- One half of a fixed tail fin's surface on a cargo drone, on the starboard side of the fin's middle plane, where it meets the port half.
- Datum: y forward from the aircraft's middle, z up from the boom's chord plane.
- Trailing edge upright at y −2372. The leading edge sweeps back from about y −1710 at z 82 to y −2292 at z 688.
- Half thickness inside the skin: 30 mm at the root, 3 mm at the tip.
- Below, it stands on the boom's ridge, which falls from z 82 at the front to 45 at the rear.
- Inside: ribs at z 100 and 410, on an upright spar that ends at z 430.
- Side load on the whole fin: 115 N. Rain and sun.
- 24 a year.

With 115 N spread over the whole fin, the skin mainly has to hold its shape. ABS sheet with a 1.0 mm wall does that, and keeps weight low at the far end of the aircraft. Vacuum forming suits it well: split on the middle plane, the half is only about 30 mm deep for more than 600 mm of height, so the sheet hardly thins and comes off the tool easily.

Above the spar's end the two halves carry themselves as a closed hollow section, which is why they meet along the leading and trailing edges and close over the tip.

The root is trimmed to the boom's ridge with 0.15 mm left for the bond, so that the fin stands on the boom without a separate fairing. The skin stops 0.08 mm short of the middle plane, for half a bonded seam.

CAD program (FreeCAD, mm):

```python
"""Starboard fin skin."""

import math

import FreeCAD as App
import Part
from FreeCAD import Vector

TAIL_SKIN = 1.0
SEAM = 0.08
BOND = 0.15
LAND = 0.3  # half the inside depth of a trailing edge
TAIL_JOINT_Y = -1000
CENTRE = [(0, 181, -1500, -90, 96, 75, 4.4), (100, 181, -1440, -90, 95, 75, 4.1), (200, 180, -1260, -90, 91, 74, 3.3), (300, 180, -1000, -88, 86, 73, 2.7), (430, 179, -750, -85, 80, 72, 2.2),
          (565, 178, -584, -81, 75, 71, 1.9), (685, 177, -512, -78, 72, 70, 1.75), (850, 176, -465, -76, 69, 69, 1.7), (950, 175, -452, -75, 68, 68, 1.7), (1000, 174, -447, -74, 67, 67, 1.7)]
BOOM = [(-2470, 95, 41, 38, 4), (-2372, 108, 44, 41, 4), (-2200, 135, 56, 50, 4), (-2008, 158, 69, 60, 3.8), (-1790, 170, 80, 66, 3.5), (-1600, 167, 82, 67, 3.2),
        (-1440, 175, 82, 67, 3), (-1220, 215, 82, 66, 2.6), (-1100, 257, 82, 65, 2.4), (-1000, 300, 82, 64, 2.3), (-980, 309, 82, 64, 2.3)]
FIN_TE = -2372
FIN = [(25, -1660, 31), (65, -1668, 31), (87, -1724, 30), (109, -1788, 29), (140, -1853, 28), (186, -1913, 26), (247, -1964, 24), (339, -2022, 21), (431, -2070, 18), (523, -2116, 15), (600, -2166, 12), (646, -2213, 9), (672, -2252, 6), (688, -2292, 3)]


def curve(rows, at):
    """The row at that station, on smooth curves through the given rows that never overshoot them."""
    k = min(max(sum(r[0] <= at for r in rows) - 1, 0), len(rows) - 2)
    rate = lambda j, i: (rows[j + 1][i] - rows[j][i]) / (rows[j + 1][0] - rows[j][0])

    def slope(j, i):
        p, q = rate(max(j - 1, 0), i), rate(min(j, len(rows) - 2), i)
        return 2 * p * q / (p + q) if p * q > 0 else 0

    h = rows[k + 1][0] - rows[k][0]
    t = (at - rows[k][0]) / h
    return [(1 + 2 * t) * (1 - t) ** 2 * rows[k][i] + t * (1 - t) ** 2 * h * slope(k, i) + t * t * (3 - 2 * t) * rows[k + 1][i] + t * t * (t - 1) * h * slope(k + 1, i) for i in range(1, len(rows[0]))]


def steps(first, last, count):
    return [first + (last - first) * k / count for k in range(count + 1)]


def foil_height(y, front, back, crest, high, full):
    """Height of an aerofoil over its chord: an elliptic nose, then a convex run to the trailing edge."""
    if y >= crest:
        return high * math.sqrt(max(1 - ((y - crest) / (front - crest)) ** 2, 0))
    return LAND + (high - LAND) * (1 - ((crest - y) / (crest - back)) ** full)


def foil(front, back, crest, above, below, full, count=10):
    """An aerofoil as one run of points, from the trailing edge under the chord, round the nose and back."""
    ys = [front - (front - back) * (1 - math.cos(0.6 * math.pi * t)) / (1 - math.cos(0.6 * math.pi)) for t in steps(0, 1, count)]
    return [[(y, -foil_height(y, front, back, crest, below, full)) for y in ys[:0:-1]] + [(y, foil_height(y, front, back, crest, above, full)) for y in ys]]


def grown(outline, at, grow):
    """The outline at a station, moved out by a wall measured square to the surface."""
    runs = []
    for run, before, after in zip(outline(at), outline(at - 0.5), outline(at + 0.5)):
        ring = [run[0], *run, run[-1]]
        points = []
        for k, (u, v) in enumerate(run):
            du, dv = ring[k + 2][0] - ring[k][0], ring[k + 2][1] - ring[k][1]
            nu, nv = dv / math.hypot(du, dv), -du / math.hypot(du, dv)
            su, sv = after[k][0] - before[k][0], after[k][1] - before[k][1]
            out = grow * math.hypot(1, su * nu + sv * nv)
            if k in (0, len(run) - 1):  # mitred with the blunt edge
                aside = 0.7 * grow * math.copysign(math.hypot(1, su), nu)
                points.append((u + aside, v + (out - aside * nu) / nv))
            else:
                points.append((u + out * nu, v + out * nv))
        runs.append(points)
    return runs


def spline(points):
    bspline = Part.BSplineCurve()
    bspline.interpolate(Points=points, Parameters=[float(k) for k in range(len(points))])
    return bspline.toShape()


def wire(runs, plane, at):
    """Splines through the runs, joined by straight edges."""
    runs = [[plane.multVec(Vector(u, v, at)) for u, v in run] for run in runs]
    edges = []
    for run, following in zip(runs, runs[1:] + runs[:1]):
        edges += [spline(run), Part.makeLine(run[-1], following[0])]
    return Part.Wire(edges)


def body(outline, stations, plane, grow, caps=(0, 0)):
    """A loft of the outline along the plane's normal. It is the forming tool's surface at grow 0; a capped end moves out with the wall."""
    shifts = [-grow * caps[0], *[0] * (len(stations) - 2), grow * caps[1]]
    wires = [wire(grown(outline, at + shift, grow), plane, at + shift) for at, shift in zip(stations, shifts)]
    return Part.makeLoft(wires, True, False, False, 8)


def stations_of(rows):
    """The rows' stations and two between each two."""
    return [at for a, b in zip(rows, rows[1:]) for at in steps(a[0], b[0], 3)[:-1]] + [rows[-1][0]]


def block(x0, x1, y0, y1, z0, z1):
    return Part.makeBox(x1 - x0, y1 - y0, z1 - z0, Vector(x0, y0, z0))


ALONG_Y = App.Placement(Vector(0, 0, 0), App.Rotation(Vector(-1, 0, 0), Vector(0, 0, 1), Vector(0, 1, 0), "ZXY"))  # sketches in (-x, z)
ALONG_X = App.Placement(Vector(0, 0, 0), App.Rotation(Vector(0, 1, 0), Vector(0, 0, 1), Vector(1, 0, 0), "ZXY"))  # sketches in (y, z)
FAR = 3000


def centre_row(x):
    return curve([(-r[0], *r[1:]) for r in CENTRE[:0:-1]] + CENTRE, x)


def centre_height(x, y, side):
    front, back, crest, above, below, full = centre_row(x)
    return side * foil_height(max(y, back), front, back, crest, above if side > 0 else below, full)


def boom_height(x, y, side):
    """A lens, which fades into the centre wing's section at the tail joint."""
    half, above, below, full = curve(BOOM, y)
    high = above if side > 0 else below
    lens = side * (LAND + (high - LAND) * (1 - min(abs(x) / half, 1) ** (full * above / high)))
    fade = max(0, 1 + min(y - TAIL_JOINT_Y, 0) / 400) ** 2
    return lens * (1 - fade) + fade * centre_height(x / half * curve(BOOM, TAIL_JOINT_Y)[0], TAIL_JOINT_Y, side)


def boom_outline(y):
    across = [curve(BOOM, y)[0] * math.sin(1.2 * t) / math.sin(1.2) for t in steps(1, -1, 12)]
    return [[(side * x, boom_height(x, y, side)) for x in across] for side in (1, -1)]


def boom_body(grow):
    return body(boom_outline, [r[0] for r in BOOM if r[0] != TAIL_JOINT_Y], ALONG_Y, grow)


def fin_outline(z):
    front, half = curve(FIN, z)
    return foil(front, FIN_TE, front + 0.5 * (FIN_TE - front), half, half, 2.2)


FIN_PLANE = App.Placement(Vector(0, 0, 0), App.Rotation(Vector(0, 1, 0), Vector(-1, 0, 0), Vector(0, 0, 1), "ZXY"))  # sketches in (y, -x)


def fin_body(grow):
    return body(fin_outline, stations_of(FIN), FIN_PLANE, grow, (0, 0.6))


def top_height(shape, y):
    """Height of the shape's top over the centre line."""
    inside = shape.common(Part.makeLine(Vector(0, y, -200), Vector(0, y, 200)))
    return max(v.Z for v in inside.Vertexes)


def fin_root():
    """All that lies under the boom's ridge."""
    boom = boom_body(TAIL_SKIN)
    ridge = [(y, top_height(boom, y) + BOND) for y in steps(-2400, -1640, 12)]
    outline = wire([ridge[::-1], [(ridge[0][0], -20), (ridge[-1][0], -20)]], ALONG_X, -50)
    return Part.Face(outline).extrude(Vector(FAR, 0, 0))


def make_starboard_fin_skin():
    skin = fin_body(TAIL_SKIN).common(block(SEAM, 100, -FAR, 0, FIN[0][0] + 5, FAR))
    skin = skin.cut(fin_body(0))
    return skin.cut(fin_root())


result = make_starboard_fin_skin()
Part.show(result)
```
